- Hangs a safety scanner upside down at one corner of a mobile robot; the scan plane must stay level. Datum: x across from the robot's middle, y from the middle toward this end, z above the floor.
- Scanner: 0.58 kg, 78 mm in diameter, centre at x 344, y 604, top at z 212, with M4 threads in its top at x 324 and 364, y 615.
- The steel end wall's outer face is at y 590. At this height the wall stops at x 265. It has M4 nuts at x 215 and 245, z 188.
- The scanner's leads run toward the middle at y 610, z 182 and 200.
- Room ends at y 645, where a front panel stands, and at z 224.
- Allow shocks of 5 g from floor joints.
- Indoors; 240 a year.

There is no wall behind the scanner, so the bracket must bolt on beside it and reach outward. One bend does this in 3 mm mild steel: a leg 57 mm wide lies against the wall, and a flat arm runs over the scanner's top. The parts are laser-cut, bent and powder-coated.

Putting the arm on top leaves the space in front of the leg free for the leads. The arm is 32 mm wide and ends at x 373, just past the outer screw. It stops at y 632, 13 mm short of the front panel.

At 5 g the scanner pulls with 28 N. It hangs 84 mm from the leg, which makes 2.4 N m. Over a section of 32 x 3 mm that is 50 MPa, far below yield, so the scanner stays level after a shock. All four holes are 4.5 mm for M4 screws. At the wall, 0.5 mm of play over 30 mm lets the bracket be levelled from side to side by about 1° either way; the play in the arm only lets the scanner shift or turn flat. Fore and aft the bend's angle sets the level, so check it there too and, if it is off, put a shim between leg and wall, above or below the screws.

CAD program (build123d, mm):

```python
"""Scanner bracket."""

from build123d import *

CLEAR = {3: 3.4, 4: 4.5, 5: 5.5, 6: 6.6, 8: 9, 10: 11}
SCANNER_TOP = 212
SCANNER_SCREWS, BRACKET_SCREWS = ((324, 615), (364, 615)), ((215, 188), (245, 188))
SHEET = 3
WALL_Y = 587
OUTER_Y = WALL_Y + SHEET
Y = Vector(0, 1, 0)
Z = Vector(0, 0, 1)
CUT = Mode.SUBTRACT
STANDING = (Align.CENTER, Align.CENTER, Align.MIN)


def at(point, z_dir=Z, x_dir=None):
    return Plane(point, x_dir=x_dir, z_dir=z_dir).location


def rod(point, way, d, length, mode=Mode.ADD):
    with Locations(at(point, way)):
        Cylinder(d / 2, length, align=STANDING, mode=mode)


def holes(points, d):
    with Locations(*points):
        Circle(d / 2, mode=CUT)


def window(us, vs, radius, mode=CUT):
    with Locations((sum(us) / 2, sum(vs) / 2)):
        size = abs(us[1] - us[0]), abs(vs[1] - vs[0])
        RectangleRounded(*size, radius, mode=mode) if radius else Rectangle(*size, mode=mode)


def outline(points, mode=Mode.ADD):
    turn = sum(a[0] * b[1] - a[1] * b[0] for a, b in zip(points, [*points[1:], points[0]]))
    Polygon(*(points if turn > 0 else points[::-1]), align=None, mode=mode)


def folded(plane, path, thickness, length):
    """Bent sheet, its inner radius one thickness. The metal lies to the left of the path; it is centred on the plane."""
    points = [Vector(*p) for p in path]
    ways = [(b - a).normalized() for a, b in zip(points, points[1:])]
    lefts = [Z.cross(w) for w in ways]
    inner = [p + (a + b) * (thickness / (1 + a.dot(b))) for p, a, b in zip(points, [lefts[0], *lefts], [*lefts, lefts[-1]])]
    with BuildPart() as piece:
        with BuildSketch(plane) as section:
            outline([(p.X, p.Y) for p in points + inner[::-1]])
            for k in range(1, len(points) - 1):
                pair = (inner[k], points[k]) if ways[k - 1].cross(ways[k]).Z > 0 else (points[k], inner[k])
                for corner, radius in zip(pair, (thickness, 2 * thickness)):
                    fillet(section.vertices().sort_by_distance(corner)[0], radius)
        extrude(amount=length / 2, both=True)
    return piece.part


x0, x1, top = BRACKET_SCREWS[0][0] - 12, BRACKET_SCREWS[1][0] + 15, SCANNER_TOP + SHEET
with BuildPart() as bracket:
    add(folded(Plane.YZ.offset((x0 + x1) / 2), [(OUTER_Y + 42, top), (OUTER_Y, top), (OUTER_Y, top - 38)], SHEET, x1 - x0))
    with BuildSketch(Plane.XY.offset(SCANNER_TOP)):
        window((x1 - 20, SCANNER_SCREWS[1][0] + 9), (OUTER_Y + 10, OUTER_Y + 42), 8, Mode.ADD)
        holes(SCANNER_SCREWS, CLEAR[4])
    extrude(amount=SHEET)
    for x, z in BRACKET_SCREWS:
        rod((x, OUTER_Y, z), Y, CLEAR[4], SHEET, CUT)

result = bracket.part
```
